This plate closes the motor space of a robot joint and holds the shaft's rear bearing. It also guides the brake's locking pin. Heights are from the housing's deck.
- Housing: bore Ø58.5 below the deck, room of Ø83.2 above it. Three M3 studs at radius 38 (60°, 180°, 300°) clamp the plate under hexagonal posts, 5 mm across flats, that stand at height 4.
- Bearing 6803 (Ø26 x 5) from -2.5 to 2.5, put in from below. A Ø22 clutch plate turns above it from 3.5.
- A brake star, Ø63.6, turns from 4.8 to 6.3.
- Pin: at radius 33.5 and 120°, shank Ø3.9, head Ø7.94 x 2. The head's underside moves from 2.3 to 4.3. The star strikes it sideways with an estimated 800 N.
- Wires pass outside radius 35.2: in a way 8 mm wide at 240°, and in one 14 mm wide at 0°, which a plug passes endwise. They must not reach the star.
- 6,000 a year.

The bearing must run true to the motor's bore, so its seat and the Ø58.48 pilot are turned on the same piece of 6061-T6. A lip with a 23 mm hole holds the bearing's outer ring and clears the clutch plate.

Above the 4 mm plate stands a rim of the same height, with a bore of 64.8 mm round the star. It does two jobs. Notches for the wires cut into it from outside but leave a 2.8 mm wall in front of the star. And the pin's 8 mm pocket runs up through it, so the rim backs the head at the height of the blow: 800 / (5.1 x 2) = 78 MPa, well under the alloy's yield of about 275. Without the rim, the shank's short hole would take the blow as a lever.

Slots 7 mm wide through the rim let the posts stand on the plate itself.

The part in CadQuery (millimetres):

```python
"""Large mounting plate. Its rim keeps the wires off the brake star, and backs the pin's head at the height where the star strikes it. The housing's deck lies at z = 7.5."""

import math
import cadquery as cq

SLIP = 0.04
LEAD_IN = 0.4
PLUG_WAY = 14
POST_ANGLES, BRAKE_ANGLE, BUS_ANGLE, LEAD_ANGLE = (60, 180, 300), 120, 0, 240
BEARING_WIDTH, BEARING_SECTION = 5, 9
SEAL_PLATE = 4.5
PLATE = 4
PLATE_SPIGOT = 2.5
PLATE_RIM = 4
POST_SLOT = 7
POST_HOLE = 3.2
PIN = 4
PIN_HEAD = 8
PIN_SEAT = 2
PLUNGER = 2

# The joint's frame: origin where barrel and neck cross, +Z toward the cap, +X along the neck.
out = 66  # to the face of the output flange
post_radius = 38
gear_length = 26.5
flange = 12
stator_dia = 60
stack = 18
winding = 4
journal = 17
wire_way = 8
guard_wall = 2.8  # between the brake star and the wires

bearing_dia = journal + BEARING_SECTION
pilot_dia = stator_dia - 1.5
plate_dia = 2 * post_radius + 6.6
pin_radius = stator_dia / 2 + 3.5
guard_dia = 2 * pin_radius - PLUNGER - 0.2
way_floor = guard_dia / 2 + guard_wall
way_radius = way_floor + wire_way / 2
z_spline = flange - out
z_web = z_spline + gear_length
z_stack = z_web + SEAL_PLATE + 1 + winding
z_stack_top = z_stack + stack
z_bearing = z_stack_top + winding + 1
z_sleeve = z_bearing + PLATE_SPIGOT
z_plate = z_sleeve + PLATE


def polar(radius, angle):
    return (radius * math.cos(math.radians(angle)), radius * math.sin(math.radians(angle)))


def posts(radius):
    return [polar(radius, angle) for angle in POST_ANGLES]


def holes(places, z, dia, depth):
    """Holes from each place at height z, along +Z."""
    return cq.Workplane("XY", origin=(0, 0, z)).pushPoints(places).circle(dia / 2).extrude(depth)


def wire_ways():
    """Two notches at the plate's rim: one for the motor's leads, and one that the bus plug passes endwise."""
    deck = cq.Workplane("XY", origin=(0, 0, z_sleeve))
    lead_way = (
        deck.transformed(rotate=(0, 0, LEAD_ANGLE))
        .center(way_radius + 5, 0)
        .slot2D(10 + wire_way, wire_way)
        .extrude(PLATE + PLATE_RIM)
    )
    bus_way = (
        deck.transformed(rotate=(0, 0, BUS_ANGLE))
        .center(way_radius + 5, 0)
        .rect(10 + wire_way, PLUG_WAY)
        .extrude(PLATE + PLATE_RIM)
        .edges("|Z")
        .fillet(wire_way / 2)
    )
    return lead_way.union(bus_way)


def mounting_plate_profile():
    """Half section as (radius, z), with the lead-in chamfers of the spigot and the bearing's seat."""
    lip, crest = z_bearing + BEARING_WIDTH, z_plate + PLATE_RIM
    pilot, seat = (pilot_dia - SLIP / 2) / 2, bearing_dia / 2
    return [
        (pilot - LEAD_IN, z_bearing),
        (pilot, z_bearing + LEAD_IN),
        (pilot, z_sleeve),
        (plate_dia / 2, z_sleeve),
        (plate_dia / 2, crest),
        (guard_dia / 2, crest),
        (guard_dia / 2, z_plate),
        (seat - 1.5, z_plate),
        (seat - 1.5, lip),
        (seat, lip),
        (seat, z_bearing + LEAD_IN),
        (seat + LEAD_IN, z_bearing),
    ]


post_slots = (
    cq.Workplane("XY", origin=(0, 0, z_plate))
    .polarArray(post_radius, POST_ANGLES[0], 360, len(POST_ANGLES))
    .rect(2 * POST_SLOT, POST_SLOT)
    .extrude(PLATE_RIM)
)

brake_pin = [polar(pin_radius, BRAKE_ANGLE)]

plate = (
    cq.Workplane("XZ")
    .polyline(mounting_plate_profile())
    .close()
    .revolve(360, (0, 0, 0), (0, 1, 0))
    .cut(wire_ways())
    .cut(post_slots)
    .cut(holes(posts(post_radius), z_sleeve, POST_HOLE, PLATE))
    .cut(holes(brake_pin, z_sleeve, PIN, PLATE))
    .cut(holes(brake_pin, z_plate - PIN_SEAT, PIN_HEAD, PIN_SEAT + PLATE_RIM))
)

result = plate
```
